Hollow motor shaft for a robot joint, 800 a year. It turns at 2,400 rpm round a Ø19.5 wire tube. Positions in mm from the gear cam's rear face:

- Cam: Ø24 bore, −13 to 0, pressed on.
- Grease seal: lip on Ø25, 2.6 to 6.6.
- Front bearing 25 × 37 × 7: 8 to 15, fixed both ways. The cam pushes and pulls with up to 300 N.
- Magnet ring: Ø28 bore, pressed on from behind against a stop at 20, ends at 53.5.
- Rear bearing, same size: 55 to 62, pressed on from behind.
- Brake disc, 2 mm thick: 68 to 70, must slide axially on a 23 mm square bore with rounded corners. The brake holds 4 N m.
- Encoder ring: Ø22.8 clamp bore, 90.5 to 98.5, with a key 3 wide and 2 deep at its rear end.

The motor gives 3 N m.

The wire tube sets the bore, Ø20.5, and the bearings set the outside, so the walls are thin. I need a steel that hardens for the seal's lip and resists rust: 420 stainless, turned, drilled through, hardened, and ground on its seats.

Diameters step down from a collar in the middle, so the cam and front bearing go on from one end and the magnets and rear bearing from the other. The Ø30 collar stops the magnets at 20. The front bearing sits between the Ø28 shoulder and a snap ring in a groove, which takes the 300 N both ways.

Four flats, 22.96 mm across, drive the brake disc and let it slide. Their end is the encoder ring's stop. The wall over a flat is 1.2 mm, yet 4 N m gives only about 5 MPa of shear. A notch in the rear end takes the ring's key, so it always returns to the same angle.

The seal goes on after the snap ring, from the cam's end, and its lip must climb the 0.5 mm step at 0. A sharp edge there can cut it, so the edge is rounded to 0.3 mm and polished. That leaves the cam a shoulder of 0.2 mm. The cam's bore may be chamfered by 0.1 mm at most: then half of the shoulder bears, and 300 N presses on it with under 40 MPa.

The model, in CadQuery:

```python
"""Rotor shaft 32. The brake's disc slides on four flats, whose end is the stop for the motor encoder's ring.
z runs toward the rear, and the cam's rear face, from which the brief counts, lies at z = 56."""

import math
import cadquery as cq

PRESS = 0.03
SLIP = 0.04
EASY = 0.15
LEAD_IN = 0.5
BEARING_FIT = 0.01
BEARING_PLAY = 0.025
BEARING_WIDTH = 7  # 6805

shaft = 25
tube = 20
flats = shaft - 2
ring_seat = flats - 0.2

WINDING = 4
END_WALL = 11
CLIP_GROOVE = 1.3
CLIP_DEPTH = 0.4
LIP_EDGE = 0.3  # radius of the edge that the seal's lip climbs
ENCODER_RING = 8
RING_LIP = 0.5
RING_KEY = 3
RING_KEY_DEPTH = 2
DECK_GAP = 0.5

teeth_width = 14
gear_end = 56
stack = 40
brake_length = 24
overhang = 8  # from the cam to the rotor's front bearing
stack_at = 13.5  # from the cam to the stator's stack
stop_at = 20  # from the cam to the rotor's stop on its shaft
pocket = 3.5  # depth of the room for the winding in the motor housing's end wall

casing_end = gear_end - teeth_width
front_bearing = gear_end + overhang
rotor_stop = gear_end + stop_at
stack_back = gear_end + stack_at + stack
pocket_floor = stack_back + WINDING + 1
rear_bearing = pocket_floor - pocket
motor_end = rear_bearing + END_WALL
brake_end = motor_end + brake_length
motor_ring = brake_end + DECK_GAP
shaft_end = motor_ring + ENCODER_RING - RING_LIP


def chamfered(corners):
    """(diameter, z) points of a closed section; a third number chamfers that corner."""
    points = []
    for k, (d, z, *size) in enumerate(corners):
        for other in (corners[k - 1], corners[(k + 1) % len(corners)]) if size else ():
            share = size[0] / math.hypot((other[0] - d) / 2, other[1] - z)
            points.append((d + (other[0] - d) * share, z + (other[1] - z) * share))
        if not size:
            points.append((d, z))
    return points


def turned(corners):
    points = [(d / 2, z) for d, z in chamfered(corners)]
    return cq.Workplane("XZ").polyline(points).close().revolve(360, (0, 0), (0, 1))


def ring(bore, outside, z0, z1):
    return turned([(bore, z0), (outside, z0), (outside, z1), (bore, z1)])


def four_flats(across, z0, z1):
    return cq.Workplane("XY", origin=(0, 0, z0)).circle(across).rect(across, across).extrude(z1 - z0)


def rotor_shaft_section():
    cam, journal, body, ring = shaft - 1 + PRESS, shaft + BEARING_FIT, shaft + 3 + PRESS, ring_seat - BEARING_PLAY
    front, back = casing_end + 1, shaft_end
    return [(cam, front, LEAD_IN), (cam, gear_end), (journal, gear_end), (journal, front_bearing + BEARING_WIDTH), (body, front_bearing + BEARING_WIDTH),
            (body, rotor_stop - 3), (shaft + 5, rotor_stop - 3), (shaft + 5, rotor_stop), (body, rotor_stop), (body, rear_bearing, LEAD_IN),
            (journal, rear_bearing), (journal, motor_end - 2), (shaft - EASY, motor_end - 2), (shaft - EASY, motor_ring, 0.3), (ring, motor_ring), (ring, back, 0.3),
            (tube + 0.5, back), (tube + 0.5, front)]


def key_notch(end):
    """The notch in a shaft's end that takes the key of its encoder ring."""
    return cq.Workplane("XY", origin=(0, 0, end)).box(shaft, RING_KEY, RING_KEY_DEPTH, centered=(False, True, False)).translate((0, 0, -RING_KEY_DEPTH))


result = (
    turned(rotor_shaft_section())
    # Polished, as the seal goes on over it from the cam's end
    .edges("%CIRCLE")
    .filter(lambda e: abs(e.Center().z - gear_end) < 0.01 and abs(e.radius() - shaft / 2) < 0.1)
    .fillet(LIP_EDGE)
    .cut(ring(shaft - 2 * CLIP_DEPTH, shaft + 1, front_bearing - CLIP_GROOVE, front_bearing))
    .cut(four_flats(flats - SLIP, motor_end, motor_ring))
    .cut(key_notch(shaft_end))
)
```
